When a driverless truck docks, sprung shoes on the charger press against two contacts in its nose. Design that contact.

- Current: 40 A at 48 V, for about an hour at a time, many times a day.
- Shoe: 20 × 20 mm. It may land 25 mm to either side and 5 mm high or low, and must not ride on a screw.
- Seat: a flat insulating block 150 wide and 140 high. The contact's middle is 46 mm above or below the block's middle, where a sensor takes up 17 mm each way. The block will be pocketed 3 mm deep to suit.
- Two M5 countersunk screws, 42 mm either side of the contact's middle, clamp it to brass sleeves of 10 mm that end flush with the pocket's floor. One of them carries the current away.
- Indoor air, some dust.
- 400 a year.

Current hardly sizes this part: 40 A through 32 × 4.76 mm is 0.3 A/mm². The shoe and the screws do. Copper keeps the contact resistance low, and it is left bare because any paint would insulate it.

The strip is 120 × 32 mm. A 20 mm shoe that lands 5 mm off needs 30 mm of height. Between the screw heads there are 84 − 11.2 = 73 mm, and the shoe's travel needs 70. The screws are countersunk flush, so nothing catches a shoe that strays further.

At 4.76 mm thick, the plate leaves about 1.7 mm under each head's cone, and stands 1.8 mm proud of the block, so the shoe touches copper first. It is laser-cut with 6 mm corners, countersunk and tumbled to take off the burr.

The part in FreeCAD (millimetres):

```python
"""Charging strip."""

import FreeCAD as App
import Part
from FreeCAD import Vector


def pair(a, b):
    return [(-a, b), (a, b)]


T5 = 4.76
CLEAR = {3: 3.4, 4: 4.5, 5: 5.5, 6: 6.6, 8: 9, 10: 11, 12: 13.5}  # ISO 273 clearance holes
SINK = 2.24  # ISO 10642 head, in diameters
STRIP = (120, 32)
STRIP_HOLES = pair(42, 0)


def holes(shape, places, d, depth):
    for x, y, z in places:
        shape = shape.cut(Part.makeCylinder(d / 2, depth, Vector(x, y, z - depth)))
    return shape


def sunk(shape, places, d, depth):
    """Clearance holes for countersunk screws."""
    shape = holes(shape, places, CLEAR[d], depth)
    head = (SINK - 1) * d / 2
    for x, y, z in places:
        shape = shape.cut(Part.makeCone(d / 2, SINK * d / 2, head, Vector(x, y, z - head)))
    return shape


wide, high = STRIP
part = Part.makeBox(wide, high, T5, Vector(-wide / 2, -high / 2, 0))
part = part.makeFillet(6, [e for e in part.Edges if e.BoundBox.ZLength > T5 / 2])
part = sunk(part, [(x, y, T5) for x, y in STRIP_HOLES], 5, T5)

result = part
Part.show(result)
```
